A toy airplane's foam V tail drops into a seat on the fuselage's back. This part holds it there and looks like a fairing between the panels.

Datum: middle of a socket in the fuselage, at its lower edge; y toward the nose, z up.

- The socket's opening is 21.6 mm across and 8 mm long; the socket is 4 mm high, and its lower edge is free to be caught. The tail is open above it, 21 x 6.7 mm at the top and wider below; its foam may give to let a snap pass.
- The fuselage's rounded back lies about 20 mm above the datum and falls toward the rear.
- Two foam plugs on the tail, 5 mm long, at y = -34 and 18, should fit inside the part and take side knocks.
- It goes on by thumb, under 10 N, without tools, and must hold at least 10 N upward, yet come off again.
- The mould should need no side slides.
- Outdoor use; 100,000 a year.

Polypropylene suits a snap that is bent again and again, so the fairing and its hooks are one moulding with 0.8 mm walls. The rim is cut to the fuselage's back, and the hollow inside takes the two foam plugs.

Two legs, 6 mm wide and about 1.4 mm thick, reach down through the socket. A web ties them together down to z = 10.5, which leaves 10.5 mm free to spring. Their barbs lap the socket's edge by 0.7 mm. Bending a leg that far takes about 4 N at 1,400 MPa. With a catch sloped at 15°, a pair then holds 2 × 4 / tan 15° = 30 N before friction. The pull sits outside the legs' middle and bends them inward, which lowers that, while friction raises it. I expect 20 to 75 N, so the release force is to be tested. The barbs are 23 mm across, so the foam round the tail's opening gives up to 1 mm a side as they pass.

The barbs face outward and stand just outside the fairing's walls. The upper mould half reaches their catches from above, and no slide is needed.

The part in CadQuery (millimetres):

```python
"""Hump, in the airplane's coordinates: the brief's datum lies at y = -168, z = 0."""

import math
import cadquery as cq

FOAM_DRAFT = 1.5
DRAFT = 1
RIB_DRAFT = 0.6
CLIP_WALL = 0.8
FUSELAGE_ROWS = [
    (-240, 10.5, 10.5, 10.5, 2, 2),
    (-235, 12.7, 12.7, 12.7, 2, 2),
    (-223, 16.2, 16.2, 16.2, 2, 2),
    (-205, 19, 18.5, 18.5, 2.1, 2.1),
    (-150, 21, 20, 20, 2.4, 2.6),
    (-95, 21, 21.5, 20.5, 2.7, 3.4),
    (-25, 21.5, 22.5, 20.5, 2.6, 3.5),
    (20, 22, 23, 20.5, 2.3, 3.5),
    (60, 22.5, 24.5, 20.5, 2.2, 3.5),
    (100, 22, 25.5, 20.5, 2.1, 3.5),
]
NOSE_Y = 174
HUMP_BASE, HUMP_FULL, HUMP_FRONT = 12, 3, -130
HUMP_ROWS = [(-219, 6.5, 8.5), (-205, 8.7, 12), (-180, 10, 14.5), (-160, 10.8, 15)]
SOCKET_Y = {"front": 8.5, "rear": -100, "tail": -168}
SOCKET_HALF = 12.1
SOCKET_TOP = 4
SOCKET_HIGH = 4
SOCKET_WALL = 1.3
HOOK_LENGTH, HOOK_OUT, HOOK_IN, HOOK_TAPER = 6, 10.7, 9.3, 1.2  # at the catch
BARB, BARB_LENGTH, BARB_HIGH, HUMP_HOOK_TOP = 0.8, 4.4, 3, 18.8
HOOK_WEB_Z, RELEASE_ANGLE = 10.5, 15  # a pair of hooks goes in with 5 N, and is pulled out with about 30 N
CATCH_Z = SOCKET_TOP - SOCKET_HIGH


def slope(degrees):
    return math.tan(math.radians(degrees))


def drafted(half, rear, front, z, to, draft):
    """A block with that outline at z, which widens by the draft on its way to the other height."""
    more = abs(to - z) * slope(draft)
    return (
        cq.Workplane("XY", origin=(0, (rear + front) / 2, z))
        .rect(2 * half, front - rear)
        .workplane(offset=to - z)
        .rect(2 * (half + more), front - rear + 2 * more)
        .loft(ruled=True)
    )


def section(y, half, top, bottom, full_top, full_bottom, base=0):
    """The outline across the airframe at y. Both halves lean in from the base plane by the draft."""
    edges = []
    for high, power in ((top, full_top), (-bottom, full_bottom)):
        if not high:
            edges.append(cq.Edge.makeLine(cq.Vector(half, y, base), cq.Vector(-half, y, base)))
            continue
        lean = slope(FOAM_DRAFT) * abs(high)
        turns = [k * math.pi / 400 for k in range(401)]
        rise = [math.sin(t) ** (2 / power) if 0 < k < 400 else 0 for k, t in enumerate(turns)]
        fine = [
            cq.Vector((half - lean * r) * math.copysign(abs(math.cos(t)) ** (2 / power), math.cos(t)), y, base + high * r)
            for t, r in zip(turns, rise)
        ]
        run = [0]
        for a, b in zip(fine, fine[1:]):
            run.append(run[-1] + (b - a).Length)
        points = [fine[0]]
        for k in range(1, 12):
            s = run[-1] * k / 12
            i = sum(r <= s for r in run) - 1
            points.append(fine[i] + (fine[i + 1] - fine[i]) * ((s - run[i]) / (run[i + 1] - run[i])))
        points.append(fine[-1])
        ways = [cq.Vector(-lean, 0, way * high).normalized() * (run[-1] / 12) for way in (1, -1)]
        edges.append(cq.Edge.makeSpline(points, tangents=ways, parameters=list(range(13)), scale=False))
    return cq.Wire.assembleEdges(edges)


def even(rows, count):
    """Rows at even steps, on curves that pass through the given ones and never overshoot them."""
    steps = [math.hypot(b[0] - a[0], max(abs(v - u) for u, v in zip(a[1:], b[1:]))) for a, b in zip(rows, rows[1:])]
    rates = [[(v - u) / h for u, v in zip(a, b)] for a, b, h in zip(rows, rows[1:], steps)]
    slopes = [
        rates[0],
        *([2 * p * q / (p + q) if p * q > 0 else 0 for p, q in zip(a, b)] for a, b in zip(rates, rates[1:])),
        rates[-1],
    ]
    out = []
    for i in range(count):
        s, k = i * sum(steps) / (count - 1), 0
        while k < len(steps) - 1 and s > steps[k]:
            s, k = s - steps[k], k + 1
        t, h = s / steps[k], steps[k]
        out.append([
            (1 + 2 * t) * (1 - t) ** 2 * a + t * (1 - t) ** 2 * h * p + t * t * (3 - 2 * t) * b + t * t * (t - 1) * h * q
            for a, b, p, q in zip(rows[k], rows[k + 1], slopes[k], slopes[k + 1])
        ])
    return out


def dome(row, tip):
    """Rows that close a body from this row to its tip, growing rounder as they shrink."""
    y, half, top, bottom, full_top, full_bottom = row
    return [
        (y + (tip - y) * math.sqrt(1 - f * f), half * f, top * f, bottom * f * (2 - f), 2 + (full_top - 2) * f * f, 2 + (full_bottom - 2) * f * f)
        for f in (0.98, 0.93, 0.85, 0.75, 0.6, 0.45, 0.3, 0.2, 0.1)
    ]


def fuselage_rows():
    return even(FUSELAGE_ROWS + dome(FUSELAGE_ROWS[-1], NOSE_Y), 64)


def fuselage_skin(rear, front):
    """A length of the fuselage's outer body."""
    wires = [section(*row) for row in fuselage_rows() if rear - 8 < row[0] < front + 8]
    return cq.Workplane(obj=cq.Solid.makeLoft(wires))


def hump_skin(inset=0):
    rows = [(y, half - inset, top - inset, 0, HUMP_FULL, 2) for y, half, top in HUMP_ROWS]
    rows[0] = (rows[0][0] + inset, *rows[0][1:])
    wires = [section(*row, HUMP_BASE) for row in even(rows + dome(rows[-1], HUMP_FRONT - 1.5 * inset), 24)]
    return cq.Workplane(obj=cq.Solid.makeLoft(wires))


def hook_pair(y, top):
    """Two legs that reach down from top, tied by a web, with barbs that face outward and whose catch slopes by the release angle."""
    rise, tip = top - CATCH_Z, CATCH_Z - BARB_HIGH

    def catch(x):
        return CATCH_Z + (SOCKET_HALF - SOCKET_WALL - x) * slope(RELEASE_ANGLE)

    low_in, low_out = HOOK_IN + 0.1, HOOK_OUT + 0.03
    top_in, top_out = HOOK_IN - rise * slope(HOOK_TAPER), HOOK_OUT - rise * slope(RIB_DRAFT)
    leg = (
        cq.Workplane("XY", origin=(0, y, tip))
        .moveTo((low_in + low_out) / 2, 0)
        .rect(low_out - low_in, HOOK_LENGTH)
        .workplane(offset=top - tip)
        .moveTo((top_in + top_out) / 2, 0)
        .rect(top_out - top_in, HOOK_LENGTH + 2 * rise * slope(DRAFT))
        .loft(ruled=True)
        .faces("<Z")
        .edges(">X")
        .chamfer(0.4)
    )
    root, peak = HOOK_IN + 0.5, HOOK_OUT + BARB
    barb = (
        cq.Workplane("XZ", origin=(0, y, 0))
        .polyline([(root, catch(root)), (root, tip + 0.5), (HOOK_OUT, tip + 0.5), (peak, CATCH_Z - 0.8), (peak, catch(peak))])
        .close()
        .extrude(BARB_LENGTH / 2, both=True)
    )
    web = drafted(HOOK_IN, y - CLIP_WALL / 2 - 0.03, y + CLIP_WALL / 2 + 0.03, HOOK_WEB_Z, top, RIB_DRAFT)
    return leg.union(barb).mirror("YZ", union=True).union(web)


def make_hump():
    y = SOCKET_Y["tail"]
    room = hump_skin(CLIP_WALL / 2).union(drafted(15, y - 5, y + 5, HUMP_HOOK_TOP, CATCH_Z - BARB_HIGH - 1, DRAFT))
    legs = hook_pair(y, 28).intersect(room)
    return (
        hump_skin()
        .cut(fuselage_skin(HUMP_ROWS[0][0], HUMP_FRONT))
        .cut(hump_skin(CLIP_WALL))
        .union(legs)
    )


result = make_hump()
```
